- Keeps a drone's detachable outer wing from twisting about its main joiner, which lies 98 mm ahead and alone fixes the panel's place.
- Datum: the point at the seam where the two rear spar axes meet.
- Inboard: a blind slot in the wing's end rib, 22 mm deep, 8.2 mm high and 10 mm long along the chord. The pin slides out of it when the panel comes off.
- Outboard: a carbon tube with an 8.1 mm bore, which begins 8 mm from the datum and stays with the pin.
- The outboard axis points 6.5° further down than the inboard one.
- Load: about 145 N up or down in the slot, from 14 N·m of twist.
- Rain can reach the seam.
- 120 a year.

At worst the 145 N act at the pin's tip, 28 mm from the carbon tube: 4.1 N·m. A solid 8 mm rod has a section modulus of 50 mm³ and sees about 80 MPa, under a third of the yield strength of 6061-T6. A solid rod is also easier to bend this tightly than a tube.

The inboard leg is 20 mm, so it stops 2 mm before the slot's end and never holds the seam open. In height it has 0.2 mm of play, which fixes the panel's angle. Along the chord it is free by 1 mm either way, so it doesn't fight the main joiner.

The outboard leg is 60 mm, of which 52 mm are bonded in the tube. The bend has a radius of 40 mm and ends before the tube begins. It stretches the outer side by about 10%, close to what the alloy allows, so the first bends need a crack check. Both ends are chamfered.

Rain at the seam would corrode a bare aluminium pin wherever it touches the carbon tube, and the pin could work loose. The glue between them is only 0.05 mm thick, too little to surely keep them apart. So the pin is anodised after bending, about 0.01 mm thick, and the glue also covers the tube's end all round, in a ring about 2 mm thick. The 8 mm between the seam and the tube leave room for this ring. Anodising adds only about 0.01 mm to the pin's diameter, so its play in the slot hardly changes.

The model, in CadQuery:

```python
"""Twist pin, anodised after bending; the sizes are those before anodising."""

import math
import cadquery as cq

LEAD_IN = 0.5
DIHEDRAL = 6
DROOP = 0.5
TWIST_PIN_D, TWIST_PIN_RADIUS, TWIST_PIN_IN, TWIST_PIN_OUT = 8, 40, 20, 60
d = TWIST_PIN_D
bore = 0
radius = TWIST_PIN_RADIUS
before = TWIST_PIN_IN
after = TWIST_PIN_OUT
angle = DIHEDRAL + DROOP

cos_a = math.cos(math.radians(angle))
sin_a = math.sin(math.radians(angle))
setback = radius * math.tan(math.radians(angle / 2))  # from the corner to the start of the bend

path = (
    cq.Workplane("XZ")
    .moveTo(-before, 0)
    .lineTo(-setback, 0)
    .tangentArcPoint((setback * cos_a, -setback * sin_a), relative=False)
    .lineTo(after * cos_a, -after * sin_a)
)

profile = cq.Workplane("YZ", origin=(-before, 0, 0)).circle(d / 2)
if bore:
    profile = profile.circle(bore / 2)

bent = profile.sweep(path)
result = bent.faces("%PLANE").edges().chamfer(LEAD_IN)
```
